Design the leg under the front left corner of an assembly cell's frame. All heights are from the top of its foot plate, which offers four 9 mm holes on a 40 mm square. The levelling foot's M16 stem passes through the plate's middle and stands 50 above it, inside the leg.

One 80 x 80 rail of our slot-8 system butts against the leg's right face, centred 130 up. Two M8 button heads in the leg's slots hold it: one in the front slot at 150, one in the rear slot at 110. A 5 mm key must reach them from the left. The rail may load the leg with 1.4 kN.

A sheet cover surrounds the leg. It leaves 118 to the left of the rail's end, 18 before the rail's front face and 58 behind its rear face. The cover's back plate starts at 172 and crosses above the leg. Four cells a year, in a dry hall.

The back plate at 172 sets the height: I stop the leg at 170, level with the rail's top, which leaves 2 mm. Nothing above needs it.

It is 80 x 80 T-slot profile in 6063, sawn and anodised, so the rail's screws and plates fit its slots directly. The rail's load runs along those slots and is held by friction: two M8 screws at 10 kN each and a coefficient of 0.15 hold 3 kN, against 1.4 kN.

Two 7 mm holes cross the full width at 110 and 150, on the slots' centre lines, for the 5 mm key. The four 6.8 mm cores are threaded M8, 27 deep, at the bottom for the foot plate. The top stays untapped, as nothing is fixed there. The profile's middle hollow has room for a 25 mm square, so it clears the foot's 16 mm stem.

The model, in CadQuery:

```python
"""Corner leg."""

import cadquery as cq

GRID, POST = 40, 80
SLOT_W, SLOT_LIP, SLOT_ROOM, SLOT_SHOULDER, SLOT_DEPTH = 8.2, 4.3, 20, 8, 12.5
PROFILE_R, PROFILE_WALL, CORE_D, CORE_THREAD, KEY_HOLE = 4, 2.3, 6.8, 27, 7
Z_POST = 40
Z_BASE = 170

length = Z_BASE + GRID - Z_POST
half = POST / 2


def quarter_turns(points):
    return [[(x * c - y * s, x * s + y * c) for x, y in points] for c, s in ((1, 0), (0, 1), (-1, 0), (0, -1))]


# The extruded section: its outline and its hollows
floor = SLOT_ROOM / 2 - (SLOT_DEPTH - SLOT_SHOULDER)
flank = [(SLOT_W / 2, 0), (SLOT_W / 2, SLOT_LIP), (SLOT_ROOM / 2, SLOT_LIP), (SLOT_ROOM / 2, SLOT_SHOULDER), (floor, SLOT_DEPTH)]
slot = [(-u, d) for u, d in flank] + flank[::-1]
side = [(half - d, c + u) for c in (-GRID / 2, GRID / 2) for u, d in slot] + [(half, half)]
outline = [p for turn in quarter_turns(side) for p in turn]

near, far = half - GRID / 2 + SLOT_ROOM / 2 + PROFILE_WALL, half - PROFILE_WALL
hollows = quarter_turns([(near, near), (far, near), (far, far - 1.5), (far - 1.5, far), (near, far)])
neck, hub = GRID / 2 - SLOT_ROOM / 2 - PROFILE_WALL, SLOT_DEPTH
arm = [(hub, -hub), (half - 13.8, -hub), (half - 9, -neck), (far, -neck), (far, neck), (half - 9, neck), (half - 13.8, hub)]
hollows.append([p for turn in quarter_turns(arm) for p in turn])

leg = (
    cq.Workplane("XY")
    .polyline(outline)
    .close()
    .extrude(length)
    .edges("|Z")
    .filter(lambda e: min(abs(e.Center().x), abs(e.Center().y)) > half - 0.01)
    .fillet(PROFILE_R)
)
for hollow in hollows:
    leg = leg.cut(cq.Workplane("XY").polyline(hollow).close().extrude(length))

# The cores, tapped at the foot
leg = leg.cut(cq.Workplane("XY").rarray(GRID, GRID, 2, 2).circle(CORE_D / 2).extrude(length))
leg = leg.cut(cq.Workplane("XY").rarray(GRID, GRID, 2, 2).circle(8 / 2).extrude(CORE_THREAD))

# Where the key passes through to the screw heads of the long base rail: two cores on a diagonal
rail_z = Z_BASE - Z_POST
key_holes = [(-GRID / 2, rail_z + GRID / 2), (GRID / 2, rail_z - GRID / 2)]
leg = leg.cut(cq.Workplane("YZ").pushPoints(key_holes).circle(KEY_HOLE / 2).extrude(half, both=True))

result = leg
```
